Upright panels separate the bays of a hen's nesting box and hang it on a wall. One shape must serve between two bays and at either end. Datum: middle of the thickness, front edge, foot.

- Trays on both sides leave 15.6 mm between them. Their 3 mm seats meet the foot at z = 0, with holes for 3.5 x 13 mm tapping screws at y = 15, 62, 116, 194 and 272.
- Roof flanges lie on a top edge that rises 15° rearward from z = 323.
- The roofs' forked ears, at x = ±7.8 to ±10.1, centre on y = 18, z = 310.8 and y = 290, z = 383.7. Forks are 7 mm wide; barbs 3.4 mm below centre leave 4.5 mm.
- Wall at y = 310: 4.2 mm screws, 8 mm heads. The panel must not lift off by accident.
- Load: 162 N down and 42 N·m forward.
- Outdoors, -20 to 45 °C.
- 80,000 a year.

The 42 N·m tips the panel about its foot and pulls the upper wall screw with 42 / 0.35 = 120 N. The rear rim is therefore 3.5 mm thick, and three gussets tie it to the web there. Two keyholes with 10 mm entries and 5 mm slots take the screws; a round hole above each takes a locking screw.

At 80,000 a year, one injection mould makes every panel, in UV-stabilised impact polypropylene. The panel is 15 mm thick, but its web is only 2 mm, or about 3 mm where it slants. It runs from face to face in four upright bands, which resist bending and warping, and leaves drafted pockets.

Cored 6 mm pegs stand on both faces, so either side takes a roof. They are round on top to spread the fork and square below, where each barb catches by (6 - 4.5) / 2 = 0.75 mm. Half collars keep the ears from sliding off.

Five blocks in the foot, 8 mm high with 2.7 mm pilot holes, take the tray screws.

The model, in CadQuery:

```python
"""Divider. A corrugated upright with pegs on both faces. It serves between two bays and at either end."""

import cadquery as cq
from math import cos, radians, tan

DEPTH = 310
WALL = 2
ROOT_R = 0.8
DRAFT = 1
RIB_DRAFT = 0.5
SLOPE = 15  # of the panels' tops
PANEL_T, PANEL_H, POST_R = 15, 323, 1
BANDS, BAND_RUN, BAND_R = 4, 8, 3  # corrugations: their number, the web's run from face to face, its bends
SLANT = 0.6
KEY_X, KEY_ENTRY, KEY_SLOT, KEY_RISE = 0.5, 10, 5, 11  # keyhole, with room round an ISO 7049 ST4.2 pan-head screw
LOCK_D, LOCK_RISE = 5, 23
KEY_ZS = (76, 340)
REAR_T, GUSSET_T, GUSSET_L, GUSSET_RISES = 3.5, 1.2, 25, (-7.5, 17, 29)  # thick rear rim, and gussets at the upper keyhole
PEG_YS = (18, 290)
PEG_DROP, PEG_D, PEG_L = 17, 6, 7
PEG_BORE, BOSS_D = 3.2, 10.5
COLLAR_D, COLLAR_CHAMFER, NECK_L = 10.4, 0.8, 4  # half collar that guides the roof's ear in and keeps it on
PILOT_D, BLOCK_W, BLOCK_H, BLOCK_R, CORING_W, CORING_L = 2.7, 7.5, 8, 3, 1.8, 3.5
SOCKETS = ((1, 15), (-1, 62), (-1, 116), (1, 194), (-1, 272))  # the side of its tray that each screw holds (not used here), and the screw's y
SIDES = (-1, 1)
OUTLINE = [(0, 0), (DEPTH, 0), (DEPTH, PANEL_H + DEPTH * tan(radians(SLOPE))), (0, PANEL_H)]  # of a panel


def slope(degrees):
    return tan(radians(degrees))


def open_side(y):
    """The face of a panel that has a pocket at y."""
    return SIDES[int(y * BANDS / DEPTH) % 2]


def pockets(side, wall):
    """The hollows that the corrugated web leaves inside the rim on one face. The first band lies at the right."""
    rear = DEPTH - wall * REAR_T / WALL
    top = PANEL_H - wall / cos(radians(SLOPE))
    hollows = (
        cq.Workplane("YZ", origin=(side * PANEL_T / 2, 0, 0))
        .polyline([(wall, wall), (rear, wall), (rear, top + rear * slope(SLOPE)), (wall, top + wall * slope(SLOPE))])
        .close()
        .extrude(side * (wall - PANEL_T), taper=DRAFT)
        .edges()
        .filter(lambda e: side * e.Center().x < PANEL_T / 2 - wall)
        .fillet(ROOT_R)
    )
    web = []
    for band in range(BANDS):
        if SIDES[band % 2] == side:
            x, run = side * (wall - PANEL_T / 2), BAND_RUN / 2 + SLANT * wall
        else:
            x, run = side * PANEL_T / 2, BAND_RUN / 2 - SLANT * wall
        web += [(x, band * DEPTH / BANDS + run * (band > 0)), (x, (band + 1) * DEPTH / BANDS - run * (band < BANDS - 1))]
    plan = (
        cq.Workplane("XY")
        .polyline(web + [(side * PANEL_T, y) for y in (DEPTH, 0)])
        .close()
        .extrude(2 * PANEL_H)
        .edges("|Z")
        .filter(lambda e: 1 < e.Center().y < DEPTH - 1)
        .fillet(BAND_R)
    )
    return hollows.intersect(plan)


def peg_z(y):
    """Height of a peg's axis over the front corner of the panel's top."""
    return y * slope(SLOPE) - PEG_DROP


def peg():
    """A peg on the panel's right face: round on top to spread the ear, square below for its barbs."""
    neck, tip = PANEL_T / 2 + NECK_L, PANEL_T / 2 + PEG_L
    collar = (
        cq.Workplane("XY")
        .polyline([
            (neck, 0),
            (neck, COLLAR_D / 2 - COLLAR_CHAMFER),
            (neck + COLLAR_CHAMFER, COLLAR_D / 2),
            (tip, COLLAR_D / 2),
            (tip, 0),
        ])
        .close()
        .revolve(180, (0, 0, 0), (1, 0, 0))
    )
    r = PEG_D / 2
    stem = (
        cq.Workplane("YZ", origin=(PANEL_T / 2, 0, 0))
        .moveTo(-r, -r)
        .lineTo(r, -r)
        .lineTo(r, 0)
        .threePointArc((0, r), (-r, 0))
        .close()
        .extrude(PEG_L, taper=RIB_DRAFT)
    )
    return stem.union(collar)


def wall_holes():
    """Keyholes, each with a hole above it for a screw that stops the box from lifting off."""
    depth = REAR_T + WALL / 2
    return (
        cq.Workplane("XZ", origin=(0, DEPTH, 0))
        .pushPoints([(KEY_X, z) for z in KEY_ZS])
        .circle(KEY_ENTRY / 2)
        .extrude(depth)
        .pushPoints([(KEY_X, z + KEY_RISE / 2) for z in KEY_ZS])
        .slot2D(KEY_RISE + KEY_SLOT, KEY_SLOT, 90)
        .extrude(depth)
        .pushPoints([(KEY_X, z + LOCK_RISE) for z in KEY_ZS])
        .circle(LOCK_D / 2)
        .extrude(depth)
    )


def gussets():
    """Three ribs that tie the rear rim to the web, where the upper wall screws pull."""
    web, rim = WALL - PANEL_T / 2, DEPTH - REAR_T
    length = PANEL_T - WALL / 2
    growth = 2 * length * slope(RIB_DRAFT)
    ribs = (
        cq.Workplane("YZ", origin=(web - WALL / 2, 0, 0))
        .pushPoints([(rim + (WALL - GUSSET_L) / 2, KEY_ZS[-1] + rise) for rise in GUSSET_RISES])
        .rect(GUSSET_L + growth, GUSSET_T + growth)
        .extrude(length, taper=RIB_DRAFT)
    )
    # The slanted edge runs from the rim at the open face to the web, and on beyond it
    plan = (
        cq.Workplane("XY")
        .polyline([
            (PANEL_T / 2, rim),
            (2 * web - PANEL_T / 2, rim - 2 * (GUSSET_L - WALL)),
            (2 * web - PANEL_T / 2, DEPTH),
            (PANEL_T / 2, DEPTH),
        ])
        .close()
        .extrude(2 * PANEL_H)
    )
    return ribs.intersect(plan)


def screw_blocks():
    """Blocks that take the trays' screws. Each stands on the foot and reaches back to the web."""
    length = (PANEL_T + BLOCK_W - WALL) / 2
    growth = 2 * length * slope(DRAFT)
    one = (
        cq.Workplane("YZ", origin=(BLOCK_W / 2 - length, 0, 0))
        .center(0, (BLOCK_H + WALL / 2) / 2)
        .rect(BLOCK_W + growth, BLOCK_H - WALL / 2 + growth)
        .extrude(length, taper=DRAFT)
        .faces(">X")
        .edges("<Y or >Y")
        .fillet(BLOCK_R)
    )
    return [one.rotate((0, 0, 0), (0, 0, 1), 90 - 90 * open_side(y)).translate((0, y, 0)) for _, y in SOCKETS]


def foot_holes():
    """Pilot holes for the screws of the trays on both sides, and a coring behind each."""
    return (
        cq.Workplane("XY")
        .pushPoints([(0, y) for _, y in SOCKETS])
        .circle(PILOT_D / 2)
        .extrude(BLOCK_H + WALL / 2)
        .pushPoints([(open_side(y) * (WALL + (CORING_W - PANEL_T) / 2), y) for _, y in SOCKETS])
        .rect(CORING_W, CORING_L)
        .extrude(BLOCK_H - WALL, taper=DRAFT)
    )


# The front face has draft
upright = (
    cq.Workplane("XY")
    .polyline([
        (PANEL_T / 2, 0),
        (PANEL_T / 2, DEPTH),
        (-PANEL_T / 2, DEPTH),
        (-PANEL_T / 2, PANEL_T * slope(DRAFT)),
    ])
    .close()
    .extrude(2 * PANEL_H)
    .edges("|Z")
    .edges("not >Y")
    .fillet(POST_R)
    .intersect(cq.Workplane("YZ").polyline(OUTLINE).close().extrude(PANEL_T, both=True))
)
for side in SIDES:
    upright = upright.cut(pockets(side, WALL))
upright = upright.union(gussets())
for block in screw_blocks():
    upright = upright.union(block)
upright = upright.cut(wall_holes()).cut(foot_holes())

# Cored pegs; a boss crosses the pocket from the web
for y in PEG_YS:
    z = PANEL_H + peg_z(y)
    face = open_side(y)
    boss_l, bore_l = PANEL_T - WALL / 2, PANEL_T / 2 + PEG_L
    upright = upright.union(
        cq.Workplane(
            obj=cq.Solid.makeCone(
                BOSS_D / 2,
                BOSS_D / 2 + boss_l * slope(RIB_DRAFT),
                boss_l,
                cq.Vector(face * PANEL_T / 2, y, z),
                cq.Vector(-face, 0, 0),
            )
        )
    )
    for side in SIDES:
        upright = upright.union(peg().rotate((0, 0, 0), (0, 0, 1), 90 - 90 * side).translate((0, y, z)))
    for side in SIDES:
        upright = upright.cut(
            cq.Workplane(
                obj=cq.Solid.makeCone(
                    PEG_BORE / 2,
                    PEG_BORE / 2 + bore_l * slope(RIB_DRAFT),
                    bore_l,
                    cq.Vector(0, y, z),
                    cq.Vector(side, 0, 0),
                )
            )
        )

result = upright
```
